The hub links a sliding handle rod to a valve stem. Measure heights from the pipe's axis and rod positions from the stem's axis, positive toward the knob.

The stem is round, 11.9 mm, up to height 40.4, then a 9.44 mm square from 42.5 to 53.5 with flats at 45° to the rod. A dimple for an M5 set screw faces 225° at height 47, where the rod's knob end is 90°. The hub stands on a plastic bush at 37.7 and turns in a fixed 304 housing of 25 mm bore that ends at 72.

The 304 rod crosses at 62.5. It is 9.94 mm thick, with an 11 mm sleeve from -6 to 1.5 and a 14.4 mm collar from -10.2 to -6. A 14 mm spring on the sleeve needs 12 mm behind the collar. Outward travel must end at 4.5 mm.

Carry 13 N m in twist, and the same in bending. Greased, dry indoors. Build rate is 1,500 a year.

The hub slides and turns against 304, so I make it in 303: it galls more slowly there and cuts freely. It is turned to 24.9 mm, 0.1 under the housing's bore, and 34.3 mm long.

From below, a 12 mm bore 5 mm deep fits the round stem, so bending goes into the full section and not only the square. Then come 8 mm of 9.5 mm square socket. A 9.8 mm pilot leaves the broach only the corners, and an undercut 14 mm across and 3 mm long lets its chips break off.

The cross bore is stepped. A 14.5 mm chamber holds collar and spring and ends at +6, which gives the spring its 12 mm. From there a 10 mm guide, 5.4 mm long at its sides, carries the rod. The step also meets the rod's sleeve after 4.5 mm and ends the pull. An M5 hole at 225° faces the stem's dimple.

CAD program (build123d, mm):

```python
"""Hub. Stands on its socket's mouth; the rod runs along y."""

from math import cos, radians, sin
from build123d import *

EDGE, FINE_EDGE = 0.5, 0.2
KEYWAY_H = 31
BUSH_L = 13.4
SQUARE = 9.5
HOUSING_BORE = 25
HANDLE_TOP = 72
PLAY = 0.1
HUB_D = HOUSING_BORE - PLAY
HUB_FOOT = KEYWAY_H + BUSH_L / 2  # the hub stands on the upper bush
ROD_H, GUIDE_D = 62.5, 10
SET_SCREW_H = 47
SET_SCREW_ANGLE = 225
SET_SCREW_D = 5
JOURNAL_D, JOURNAL_DEPTH = 12, 5  # rides on the round stem, which takes a lean on the knob
SOCKET_DEPTH, PILOT_D, PILOT_DEPTH = 13, 9.8, 16.3
UNDERCUT_D, UNDERCUT_W = 14, 3  # the broach's chips break off here
CHAMBER_D, CHAMBER_END = 14.5, 6  # holds collar, spring and their grease


def radial(angle, height):
    """A plane on the stem's axis that faces outward at this angle."""
    return Plane((0, 0, height), x_dir=(0, 0, 1), z_dir=(cos(radians(angle)), sin(radians(angle)), 0))


with BuildPart() as hub:
    with BuildSketch():
        Circle(HUB_D / 2)
    extrude(amount=HANDLE_TOP - HUB_FOOT)
    chamfer(hub.edges().filter_by(GeomType.CIRCLE), EDGE)
    with BuildSketch():
        Circle(PILOT_D / 2)
    extrude(amount=PILOT_DEPTH, mode=Mode.SUBTRACT)
    with BuildSketch():
        Circle(JOURNAL_D / 2)
    extrude(amount=JOURNAL_DEPTH, mode=Mode.SUBTRACT)
    chamfer(hub.faces().sort_by(Axis.Z)[0].inner_wires()[0].edges(), FINE_EDGE)
    with BuildSketch(Plane.XY.offset(SOCKET_DEPTH)):
        Circle(UNDERCUT_D / 2)
    extrude(amount=UNDERCUT_W, mode=Mode.SUBTRACT)
    with BuildSketch():
        Rectangle(SQUARE, SQUARE, rotation=SET_SCREW_ANGLE)
    extrude(amount=SOCKET_DEPTH, mode=Mode.SUBTRACT)
    with BuildSketch(radial(90, ROD_H - HUB_FOOT)):
        Circle(GUIDE_D / 2)
    with BuildSketch(radial(270, ROD_H - HUB_FOOT).offset(-CHAMBER_END)):
        Circle(CHAMBER_D / 2)
    with BuildSketch(radial(SET_SCREW_ANGLE, SET_SCREW_H - HUB_FOOT)):
        Circle(SET_SCREW_D / 2)
    extrude(amount=HUB_D, mode=Mode.SUBTRACT)
    chamfer(hub.faces().filter_by(Plane.XZ)[0].inner_wires()[0].edges(), FINE_EDGE)

result = hub.part
```
